Ten of these a year, two per instrument. A steel U-bolt clamps a polished titanium tube, and must not touch it in sea water.

The tube is 114 mm across. A shallow groove for your piece runs round it, 8.5 mm wide and 0.5 deep, so its floor has a radius of 56.5 mm from the tube's axis. The U-bolt is 5.4 mm rod, bent to an inner radius of 58 mm, and bears over 160° of the front before it runs off straight to both sides. Each leg pulls with 660 N. The whole goes down to 6000 m and back, between -2 and 40 °C, for years, and the clamp is sometimes undone on deck.

Acetal takes up little water, stays tough in the cold and insulates. The rod presses with 660 / 58 = 11.4 N per millimetre of arc. Being round, it bears on a narrow line and not on the strip's whole 8 mm: on new acetal (about 2800 MPa stiff) the line is some 0.22 mm wide, and the pressure peaks near 65 MPa. That is about acetal's yield stress, but a line contact starts to yield only at some 1.7 times as much. Over the years the rod beds in by creep. By the time its track is 1.14 mm wide, the mean pressure is down to 10 MPa, which acetal bears for long, and the track is only 0.57² / (2 × 2.7) = 0.06 mm deep.

The strip is 1.5 mm thick, which fills the space between groove floor and rod. It stands 1 mm proud of the tube, so the rod can't touch titanium. At 8 mm wide it has 0.25 mm a side in the groove, which stops it from creeping out sideways.

It wraps 180°, 10° more at each end than the rod's contact, so the rod never bears on a strip end.

A straight strip is cut from sheet and curved hot over a form. Ten a year don't pay for a mould, and a turned ring would waste most of its stock.

The part in FreeCAD (millimetres):

```python
"""Band liner."""

import FreeCAD as App
import Part
from FreeCAD import Vector

TUBE_D = 114
RECESS_DEPTH = 0.5
LINER_T, LINER_W, LINER_WRAP = 1.5, 8, 180
LINER_R = TUBE_D / 2 - RECESS_DEPTH

r = LINER_R
base = Vector(0, 0, -LINER_W / 2)
axis = Vector(0, 0, 1)
liner = Part.makeCylinder(r + LINER_T, LINER_W, base, axis, LINER_WRAP)
liner = liner.cut(Part.makeCylinder(r, LINER_W, base, axis))

result = liner
Part.show(result)
```
